A PTFE air tube, 10 mm outside, is pushed over a spigot until it meets a shoulder, and this nut closes a locking ring on it, tightened by fingers alone. From that shoulder, an M14 x 1 male thread runs back 8 mm and a crossing barrel begins at 9.5 mm; the ring reaches 7.5 mm forward, is up to 12.7 mm across, and tapers over its last 2 mm from 12.5 to 11.6 mm. The joint sits in a laboratory stand at room temperature, where it is wiped with ethanol and must stay tight for years, and 3,000 products a year take one each.

Tightening has to turn into an inward squeeze on the ring. A cone inside the nut, at about 12° to the axis, meets the ring's taper and does this. The step beyond the cone stays 0.5 mm clear of the ring's end, so the cone takes the load.

The thread is 8.5 mm long. About 7 mm of it engages, and the rest runs past the end of the male thread, so the nut can still be drawn down. The tube leaves through a 10.4 mm hole.

PPS-GF40 is stiff and creeps little, so the nut keeps its squeeze on the ring, and ethanol doesn't harm it. The wall over the thread is about 2.1 mm.

For the fingers, the nut is 18 mm long and has 24 ribs, 19.4 mm across their crests. It is injection moulded. Every step of the inside narrows toward the tube's exit, so one core forms it all and unscrews from the threaded end.

The part in CadQuery (millimetres):

```python
"""Knurled nut.

z = 0 is its threaded end, 7 mm behind the shoulder that the tube meets, and +z points to the tube's exit.
ELBOW_SEAT and KNURL_Z are the heights of that shoulder and of the threaded end above the crossing barrel's axis.
"""

import cadquery as cq

M14 = (14, 1)
ELBOW_SEAT = 17
RING_D, RING_H, KNURL_D, KNURL_H, KNURL_Z = 12.6, 7.5, 19, 18, 10


def ribs(count, d, width, z0, z1):
    """Grip ribs whose crests lie on d at z0."""
    return (
        cq.Workplane("XY", origin=(0, 0, z0))
        .polarArray(d / 2 - 0.9, 0, 360, count)
        .rect(1.8, width)
        .extrude(z1 - z0, taper=0.7)
    )


top = ELBOW_SEAT + RING_H - KNURL_Z
nut = (
    cq.Workplane("XZ")
    .polyline([
        (M14[0] / 2, 0), (KNURL_D / 2 - 0.3, 0), (KNURL_D / 2 - 0.55, KNURL_H), (5.2, KNURL_H), (5.25, top + 0.5), (5.72, top + 0.5),
        (RING_D / 2 - 0.05, top - 2), (RING_D / 2 + 0.1, top - 2), (RING_D / 2 + 0.15, top - 6), (M14[0] / 2, top - 6),
    ])
    .close()
    .revolve(360, (0, 0, 0), (0, 1, 0))
    .faces(">Z")
    .edges(cq.selectors.RadiusNthSelector(-1))
    .fillet(1)
)
nut = nut.union(ribs(24, KNURL_D + 0.4, 1.6, 0, KNURL_H - 1.5))

result = nut
```
